Each ornament needs two of these, so 600 a year. They hang a light wooden animal on its push wires.

- The wire is 0.8 mm thick and ends in an eye 2.4 mm inside and 4 mm outside.
- The animal carries a brass insert with an M1.6 × 0.35 thread through its full 4.8 mm length. Its flange is 4 mm across and faces the eye.
- The eye must turn freely and also tilt by at least 15° each way, because the wires sway out of step.
- It must never slip off, but the pivot has to come out by hand tool when a wire is replaced.
- Load across the pivot is 5 N at worst, when someone holds the animal; otherwise below 0.35 N.
- It shows on the animal's side, indoors.

Tilt sets the neck. At 2.2 mm across, inside a 2.4 mm eye, the ring can lean about 20° before it binds. That lean needs about 1.9 mm of length, so the neck is 2 mm long. A neck just longer than the wire would hold the eye flat.

The head is 3.6 mm across, well over the eye's 2.4 mm, with a rounded edge and a 1.5 mm hexagon socket for removal.

The M1.6 thread reaches 4 mm into the insert. A 1.1 mm relief under the neck lets the shoulder seat squarely on the flange, so the screw tightens against metal and leaves the eye free. That relief is the weakest section: 5 N at the outer end of the neck, 2.9 mm from the first thread, gives 14.5 N·mm and about 110 MPa even without the shoulder's support, well below the yield of drawn brass bar.

It is turned from C360 bar, which cuts cleanly at this size. Thread lock keeps the eye's turning from unscrewing it. It is a low-strength grade, a touch on the end threads only: the relief starts to twist at about 45 N·mm, and a stronger grade could shear it when the pivot is taken out.

CAD program (build123d, mm):

```python
"""Flank pivot."""

from build123d import *

LEAD_IN = 0.3
PIVOT_HEAD, PIVOT_ROUND, PIVOT_SOCKET = (3.6, 1.3), 0.4, (1.5, 1)  # for a 1.5 hexagon key
PIVOT_THREAD, PIVOT_RELIEF, PIVOT_NECK_D = (1.6, 0.35, 4), (1.1, 0.9), 2.2  # M1.6, screwed home on the neck with thread lock
PIVOT_NECK = {"head": 2, "belly": 0.9, "tail": 2}  # this pivot serves at head and tail, where the eye can tilt; the belly has a pivot of its own, which holds a third wire's eye flat so that the animal can't roll
UP = (Align.CENTER, Align.CENTER, Align.MIN)
DOWN = (Align.CENTER, Align.CENTER, Align.MAX)
neck = PIVOT_NECK["head"]

(thread, pitch, length), (head, head_l), (key, key_l) = PIVOT_THREAD, PIVOT_HEAD, PIVOT_SOCKET
with BuildPart() as pivot:
    with Locations((0, 0, -length)):
        Cylinder(thread / 2, length - PIVOT_RELIEF[1], align=UP)
    chamfer(pivot.edges().group_by(Axis.Z)[0], LEAD_IN)
    Cylinder(PIVOT_RELIEF[0] / 2, PIVOT_RELIEF[1], align=DOWN)
    Cylinder(PIVOT_NECK_D / 2, neck, align=UP)
    with Locations((0, 0, neck)):
        Cylinder(head / 2, head_l, align=UP)
    fillet(pivot.edges().group_by(Axis.Z)[-1], PIVOT_ROUND)
    with BuildSketch(Plane.XY.offset(neck + head_l)):
        RegularPolygon(key / 2, 6, major_radius=False)
    extrude(amount=-key_l, mode=Mode.SUBTRACT)
    with Locations((0, 0, neck + head_l - key_l)):
        Cone(0, key / 2, 0.3 * key, align=DOWN, mode=Mode.SUBTRACT)

result = pivot.part
```
